Two of these, with tyres, carry a cotton candy cart over grass and cable covers; 8,000 a year. Distances are from the wheel's middle plane, outward positive.

- Axle: fixed, 12 mm steel. The wheel turns on it between washers at −32 and +6.5. An M8 nut, 13 across flats, needs a socket spanner; the axle's tip is at +20.
- Tyre: elastic foam, 390 mm across, 38 wide, stretched on. Its bore is 326 mm. Its foot is 27 mm wide at radius 164, 26 at 154, and narrows to 17 at 151.
- Hub cap: snaps over the hub's outer end. Its bore is 57.4 mm, with a bead that ramps in from 3.45 mm behind its seat and is 56.2 mm across at 4.25 mm. Its skirt ends 6.5 mm behind the seat.

Load is 205 N, three times that over bumps. There is no greasing, and it stands in rain and sun.

With no grease and 8,000 a year, one polypropylene moulding can be wheel and bearing together. Plain polypropylene turns brittle in the sun, so the grade must be UV-stabilised. The bore runs from −31.5 to +6, which leaves 0.5 mm of play at each washer. It is 12.4 mm from −14 outward and widens to 12.7 at the inner end. On the straight 20 mm alone the pressure is 205 / (12 × 20) = 0.85 MPa.

Walls are about 2.8 mm, so stiffness comes from shape. Six spokes, 30 mm wide, each carry a thin rib that stands 13 mm to both sides of the middle plane. The windows between them save material.

The rim is 328 mm across and 32 wide, with a V-shaped channel that takes the tyre's foot. The hub is a shell, 56 mm across at its outer end and open enough for the spanner. It ends at +23, 3 mm beyond the axle's tip. Two barbs, 14 mm wide and 0.6 high, catch the cap's bead.

The model, in FreeCAD:

```python
"""Wheel."""

import math

import FreeCAD as App
import Part
from FreeCAD import Vector

T = 1  # the cart's sheet metal
CAB_D = 300
TUBE = 25
SOCKET = 30
SOCKET_WALL = 1.5
SOCKET_Y = (CAB_D - SOCKET) / 2 - 3 * T
LEG_Y = SOCKET_Y - (SOCKET - TUBE) / 2 + SOCKET_WALL  # middle of the leg that holds the axle, from the cart's middle
WHEEL_Y = 178
WHEEL_WALL = 2.8
RIM_R, RIM_W, RIM_SEAT, RIM_ROOT = 164, 32, 153, 142
SPOKES, SPOKE_W, WINDOW_R, RIB_H, RIB_T, RIB_BLEND = 6, 30, 128, 13, 1.8, 1.2
HUB_R = 28
HUB_H = 23
CAP_H = 6.5
BARB, BARB_W, BARB_DROP = 0.6, 14, 3.5  # two barbs on the hub catch the cap's bead
SLEEVE_IN, SLEEVE_OUT, WHEEL_BORE = WHEEL_Y - LEG_Y - TUBE / 2 - 3, 6, 12.4  # the wheel's bearing, from its middle plane

ORIGIN, Z = Vector(0, 0, 0), Vector(0, 0, 1)


def turned(*points):
    outline = Part.makePolygon([Vector(r, 0, z) for r, z in [*points, points[0]]])
    return Part.Face(outline).revolve(ORIGIN, Z, 360)


def both_faces(points):
    return [*points, *[(r, -z) for r, z in reversed(points) if z]]


RIM_CHANNEL = [(RIM_R, RIM_W / 2 - WHEEL_WALL + 0.3), (RIM_SEAT + 1.2, RIM_W / 2 - WHEEL_WALL - 0.2), (RIM_ROOT + 2.6, 0)]


def wheel_windows():
    base = Vector(0, 0, -WHEEL_WALL)
    windows = Part.makeCylinder(WINDOW_R, 2 * WHEEL_WALL, base).cut(Part.makeCylinder(HUB_R + 22, 2 * WHEEL_WALL, base))
    spoke = Part.makeBox(WINDOW_R + 2, SPOKE_W, 2 * WHEEL_WALL, Vector(-1, -SPOKE_W / 2, -WHEEL_WALL))
    for i in range(SPOKES):
        windows = windows.cut(spoke.rotated(ORIGIN, Z, i * 360 / SPOKES))
    corners = [edge for edge in windows.Edges if edge.BoundBox.ZLength > WHEEL_WALL]
    return windows.makeFillet(10, corners)


web, sleeve = WHEEL_WALL / 2, WHEEL_BORE / 2 + WHEEL_WALL
inside, hub, step = HUB_R - WHEEL_WALL, HUB_R + BARB, HUB_H - CAP_H - 0.2

tip = RIB_T / 2 - RIB_H * math.tan(math.radians(1))  # half the rib's thickness at its edges, after 1 degree of draft
section = [(tip, RIB_H), (RIB_T / 2, 0), (tip, -RIB_H), (-tip, -RIB_H), (-RIB_T / 2, 0), (-tip, RIB_H), (tip, RIB_H)]
rib = Part.Face(Part.makePolygon([Vector(sleeve, y, z) for y, z in section])).extrude(Vector(RIM_SEAT - sleeve, 0, 0))
rib = rib.fuse(Part.makeBox(RIM_SEAT - sleeve, sleeve, WHEEL_WALL, Vector(sleeve, -sleeve / 2, -web))).removeSplitter()
rib = rib.makeFillet(
    RIB_BLEND,
    [edge for edge in rib.Edges if abs(edge.CenterOfMass.y) < RIB_T and abs(edge.CenterOfMass.z) < RIB_H / 2],
)
rib = rib.cut(turned((RIM_ROOT + 1, 0), (RIM_SEAT + 0.5, RIB_H), (RIM_R, RIB_H), (RIM_R, -RIB_H), (RIM_SEAT + 0.5, -RIB_H)))
rib = rib.cut(Part.makeCylinder(inside + 0.5, RIB_H - SLEEVE_OUT + 1, Vector(0, 0, SLEEVE_OUT - 1)))  # room for the nut

# turned from the Y axis, so that the seam stays clear of the barbs
barbs = turned(
    (HUB_R - 1, HUB_H - BARB_DROP), (hub, HUB_H - BARB_DROP), (hub - 0.02, HUB_H - BARB_DROP + 1), (HUB_R - 0.3, HUB_H - 0.2), (HUB_R - 1, HUB_H - 0.2)
).rotated(ORIGIN, Z, 90)
barbs = barbs.common(Part.makeBox(4 * HUB_R, BARB_W, 4 * HUB_H, Vector(-2 * HUB_R, -BARB_W / 2, -2 * HUB_H)))

wheel = turned(
    *both_faces([(sleeve - 1, web), (RIM_ROOT, web), (RIM_SEAT, RIM_W / 2), (RIM_R, RIM_W / 2), *RIM_CHANNEL])
).cut(wheel_windows())
for i in range(SPOKES):
    wheel = wheel.fuse(rib.rotated(ORIGIN, Z, i * 360 / SPOKES)).removeSplitter()
for part in (
    turned((hub + 0.2, 0), (hub, step), (HUB_R, step), (HUB_R - 0.1, HUB_H), (inside + 0.6, HUB_H), (inside + 0.2, 0), (inside + 0.5, -RIB_H - 2), (HUB_R, -RIB_H - 2)),
    barbs,
    turned((WHEEL_BORE / 2, SLEEVE_OUT), (sleeve + 0.5, SLEEVE_OUT), (sleeve + 0.6, 0), (sleeve + 0.2, -SLEEVE_IN), (WHEEL_BORE / 2 + 0.15, -SLEEVE_IN), (WHEEL_BORE / 2, -14)),
):
    wheel = wheel.fuse(part).removeSplitter()

result = wheel
Part.show(result)
```
